The job is to carry a solenoid's push from its armature to a small valve spool. All of it runs in mineral oil, and we build 3,000 a year.

Take the armature's front face at rest as zero, forward positive:

- Armature: a 3 mm reamed hole, 7 mm deep, on the axis. The pin stays fixed in it.
- Shim: 0.5 mm thick with a 3.2 mm bore, lying on the armature's face. The pin has to hold it there.
- Pole: a magnetic steel piece with a 4.5 mm hole from 3.5 to 40. Oil must pass between pin and hole.
- Spool: its flat, hardened end stands at 40 and is held there by a return spring.

Armature, shim and spool move forward by 3 mm. The push can briefly reach about 170 N if the spool jams, an estimate. The shim is there to keep a magnetic gap between armature and pole, and the pin must not bridge it.

Stainless 303 is practically non-magnetic. A plain steel pin would lead flux from the pole into the armature past the shim, and the armature could stick. The grade also turns well from bright bar.

The shank is 4 mm, which leaves 0.25 mm all round in the pole's hole for oil. At the back it steps down to a spigot of 3.02 mm, pressed 6 mm into the 3 mm hole. The step is a shoulder wider than the shim's 3.2 mm bore, so pressing the pin home clamps the shim without any other fastener.

From that shoulder to the tip is 39.5 mm. With the 0.5 mm shim this reaches the spool at 40, so no stroke is lost. The length is faced from the shoulder for that reason.

A 0.4 mm chamfer leaves a tip face of 3.2 mm. There 170 N on 8 mm² is 21 MPa, about a tenth of this steel's yield.

CAD program (CadQuery, mm):

```python
"""Push pin. Pressed into the armature until its shoulder clamps the shim, which sets the spool's stroke.

Z points backward here: the armature's front face at rest is at z = 29.5, and the pin's tip at z = -10.5.
"""

import cadquery as cq

PIN_PRESS = 0.02
PILOT_L = 76
PILOT_STROKE = 3
PILOT_SPOOL_Y = 26
NOSE_L = PILOT_L / 2 - PILOT_SPOOL_Y - PILOT_STROKE / 2
POLE_Z = 26
SHIM_T = 0.5
ARMATURE_Z = POLE_Z + SHIM_T + PILOT_STROKE
PUSH_D = 4
PUSH_SPIGOT = 3
PUSH_IN = 6
SHIM_Z = ARMATURE_Z - SHIM_T


def turned(profile):
    """A solid of revolution about Z through (diameter, z) points."""
    return (
        cq.Workplane("XZ")
        .polyline([(d / 2, z) for d, z in profile])
        .close()
        .revolve(360, (0, 0), (0, 1))
    )


PUSH_OUTSIDE = [(PUSH_D - 0.8, -NOSE_L), (PUSH_D, 0.4 - NOSE_L), (PUSH_D, SHIM_Z), (PUSH_SPIGOT + PIN_PRESS, SHIM_Z),
                (PUSH_SPIGOT + PIN_PRESS, ARMATURE_Z + PUSH_IN - 0.6), (PUSH_SPIGOT - 0.4, ARMATURE_Z + PUSH_IN)]
profile = PUSH_OUTSIDE

result = turned([(0, profile[0][1]), *profile, (0, profile[-1][1])])
```
